- A replaceable cap that holds an oxygen-sensing disc in front of a probe's window. Users change it with wet fingers, at 0.3 N m or less.
- Datum: the stem's tip, where the window lies flush. Plus is rearward.
- Stem: male thread M17 × 1 from 0 to 6.5 mm; land 17.6 mm across; an O-ring 15 × 1.5 in a 15.5 mm groove at 12.3 mm; a stop shoulder, 21 mm across, at 15 mm.
- Disc: 14 mm across, 1.8 mm thick with its foil in front. Its back must stand 2 mm ahead of the window. The foil needs at least 10 mm of open face to the water and must not touch the bench when the cap stands on it.
- Surrounding guard: 25 mm bore.
- Air shut in by the O-ring reaches 0.9 bar. Outside, water to 3 m.
- Stray light must stay out. 0 to 50 °C.
- 2,000 a year.

Trapped air pushes outward, so the disc goes in from behind and rests against a lip. 0.9 bar on 14 mm is 14 N, and it presses the joint shut. The lip is 1.2 mm thick round an 11 mm opening, bevelled in front so that bubbles slide off.

The same pressure pushes the cap off with 23 N, which 5.5 turns of thread hold easily. Behind the thread the bore opens to 17.8 mm, and to 17.9 at the O-ring, for about 19% squeeze. The last 2 mm flare to 19.4 mm, 1 mm wider than the ring, so it isn't cut on entry. The rim meets the shoulder and fixes the 2 mm gap.

Black PVC keeps light out. It is injection moulded, with a core that unscrews from the thread. Outside, the cap tapers from 21.6 mm at the rim to 21. Ten ribs reach 22.6 mm for wet fingers and still clear the guard by 1.2 mm. Five feet, 2.5 mm high, hold the foil 3.7 mm above the bench.

CAD program (CadQuery, mm):

```python
"""Cap. z = 0 is its front face, 5 mm ahead of the stem's tip; +z is rearward, and the feet stand on -z."""

from math import radians, tan
import cadquery as cq

DRAFT = 0.6  # degrees, on the ribs and the bore behind the thread
SLOPE = tan(radians(DRAFT))
LEAD = 0.5
RAMP, RAMP_L = 0.75, 2  # the 20 degree lead-in of a bore that goes over an O-ring
CAP_D = 21
FEET, FOOT_H, FOOT_W, FOOT_T, FOOT_ANGLE = 5, 2.5, 2.6, 1.6, 185
CAP_L, CAP_RIM_D, CAP_APERTURE, CAP_LIP = 20, 21.6, 11, 1.2  # the disc lies behind the lip
CAP_THREAD, CAP_THREAD_END, CAP_BORE = 17, 10.5, 17.8  # M17 x 1
CAP_RIBS, CAP_RIB_W, CAP_RIB_L, CAP_RIB_D = 10, 1.2, 9, 22.6
DISC_SEAT = 14.3
SUBSTRATE_T = 1.5
FOIL_T = 0.3
DISC_END = CAP_LIP + FOIL_T + SUBSTRATE_T


def turned(*outline):
    """The solid that an outline of (diameter, z) sweeps about z."""
    return (
        cq.Workplane("XZ")
        .polyline([(d / 2, z) for d, z in outline])
        .close()
        .revolve(360, (0, 0, 0), (0, 1, 0))
    )


def drafted(d, length):
    """What a size has grown to after that length of draft on both sides."""
    return d + 2 * SLOPE * length


mouth = drafted(CAP_BORE, CAP_L - RAMP_L - CAP_THREAD_END - LEAD)
body = turned((0, 0), (CAP_D, 0), (CAP_RIM_D, CAP_L), (0, CAP_L))

ribs = (
    cq.Workplane("XY", origin=(0, 0, CAP_L))
    .polarArray(CAP_RIB_D / 2 - 1, 0, 360, CAP_RIBS)
    .slot2D(2, CAP_RIB_W)
    .extrude(-CAP_RIB_L, taper=DRAFT)
)

foot = (
    cq.Workplane("XY")
    .placeSketch(cq.Sketch().rect(FOOT_T, FOOT_W).vertices().fillet(0.5))
    .extrude(-FOOT_H, taper=2)
)
feet = (
    cq.Workplane("XY")
    .polarArray((CAP_D - FOOT_T) / 2 - 0.2, 180 + FOOT_ANGLE, 360, FEET)
    .eachpoint(lambda loc: foot.val().moved(loc))
)

bore = (
    turned((0, 0), (CAP_APERTURE + CAP_LIP, 0), (CAP_APERTURE, CAP_LIP / 2), (CAP_APERTURE, CAP_LIP),  # bevelled to shed bubbles
           (DISC_SEAT, CAP_LIP), (DISC_SEAT, DISC_END), (CAP_THREAD, DISC_END), (CAP_THREAD, CAP_THREAD_END), (CAP_BORE, CAP_THREAD_END + LEAD),
           (mouth, CAP_L - RAMP_L), (mouth + 2 * RAMP, CAP_L), (0, CAP_L))
    .edges("%CIRCLE")
    .filter(lambda e: abs(e.Center().z - DISC_END) < 0.01 and e.radius() > DISC_SEAT / 2 + 0.1)
    .fillet(0.5)
)

result = body.union(ribs).union(feet).cut(bore)
```
